A block at the tail of a small quadcopter holds the socket of its video aerial.

- Datum: the middle of the body's rear face, y rearward.
- Two plates, 12 mm apart, clamp the block with M3 bolts at (±11.5, 5). Between x = ±12.5 they end at y = 10, and between x = ±6 at y = 4; further out they reach y = 15.
- Aerial axis: vertical, at (0, 17).
- Aerial socket: a 6.35 mm thread 11 mm long above an 8 mm hexagon 2 mm thick. Below the bearing face its body is 6 mm square and 8 mm deep, and its cable leaves forward 5.5 mm below that face.
- The panel nut is 1.8 mm high, and the aerial needs 5 mm of thread above it.
- The socket must not turn while the aerial is screwed on.
- Load: a 9 g aerial, 100 mm tall, and about 11 g of battery leads tied to its mast 36 mm above the block, at 5 g in a hard landing.
- Outdoors in dry weather, landing on damp grass. 2,000 a year, at low cost.

The socket's thread settles this part. It is 11 mm long and must hold a 1.8 mm nut and 5 mm of aerial, which leaves 4.2 mm for the wall it passes through. The block fills 12 mm between the plates, so it has to be hollowed from below.

I rout it from 12 mm plywood, which suits a flat outline with one pocket. The pocket is 8.5 mm deep and leaves a 3.5 mm floor with a 6.6 mm hole. It is 8.4 mm wide: the hexagon, 8 mm over its flats and 9.2 mm over its corners, fits between the walls but cannot turn. Two of its corners press about 0.1 mm into the pocket's round end. The pocket runs forward through the front face, so the cable leaves without a bend.

The base is 34 mm wide and carries both bolts. Behind it a tongue narrows from 19 to 14 mm, with about 4 mm of wood left round the pocket. The load of the aerial and the leads tied to it, 1 N, is trivial.

The part in build123d (millimetres):

```python
"""Tail block. Carries the video aerial's bulkhead jack. The brief's datum lies at y = 118; z = 0 is the underside."""

from build123d import *

PLY = 12
INSIDE_R, EDGE_R = 2.1, 1.5  # inside and outside corners of routed plywood
LAP_PLAY = 0.3  # in laps and butts of routed plywood
NOSE_Y = 118
BOLT_HOLE = 3.2
TAIL_BOLT = (11.5, 123)
TAIL_HALF, TAIL_BASE_Y, TAIL_END_Y, TONGUE_HALF = 17, 128, 144, (9.5, 7)
AERIAL_Y, SMA_HOLE, JACK_WAY, JACK_DEPTH = 135, 6.6, 8.4, 8.5  # SMA bulkhead
JACK_WAY_END = AERIAL_Y + 0.7


def outline(corners, plane=Plane.XY):
    """A face through corners (x, y) or (x, y, radius)."""
    with BuildSketch() as face:
        Polygon(*[c[:2] for c in corners], align=None)
        for c in corners:
            if len(c) > 2:
                fillet(face.vertices().sort_by_distance((*c[:2], 0))[0], c[2])
    return plane * face.sketch


def both_sides(half):
    """The corners of a half at +x, and their mirror image."""
    return half + [(-c[0], *c[1:]) for c in reversed(half) if c[0]]


TAIL_BOLTS = [(side * TAIL_BOLT[0], TAIL_BOLT[1]) for side in (1, -1)]


def tail_outline():
    return outline(both_sides([(TAIL_HALF, NOSE_Y + LAP_PLAY), (TAIL_HALF - 0.5, TAIL_BASE_Y, EDGE_R), (TONGUE_HALF[0], TAIL_BASE_Y, INSIDE_R), (TONGUE_HALF[1], TAIL_END_Y, EDGE_R)]))


with BuildPart() as block:
    extrude(tail_outline(), amount=PLY, dir=(0, 0, 1))
    with BuildSketch():
        SlotCenterPoint((0, NOSE_Y), (0, JACK_WAY_END), JACK_WAY)
    extrude(amount=JACK_DEPTH, mode=Mode.SUBTRACT)
    with Locations((0, AERIAL_Y)):
        Hole(SMA_HOLE / 2)
    with Locations(*TAIL_BOLTS):
        Hole(BOLT_HOLE / 2)

result = block.part
```
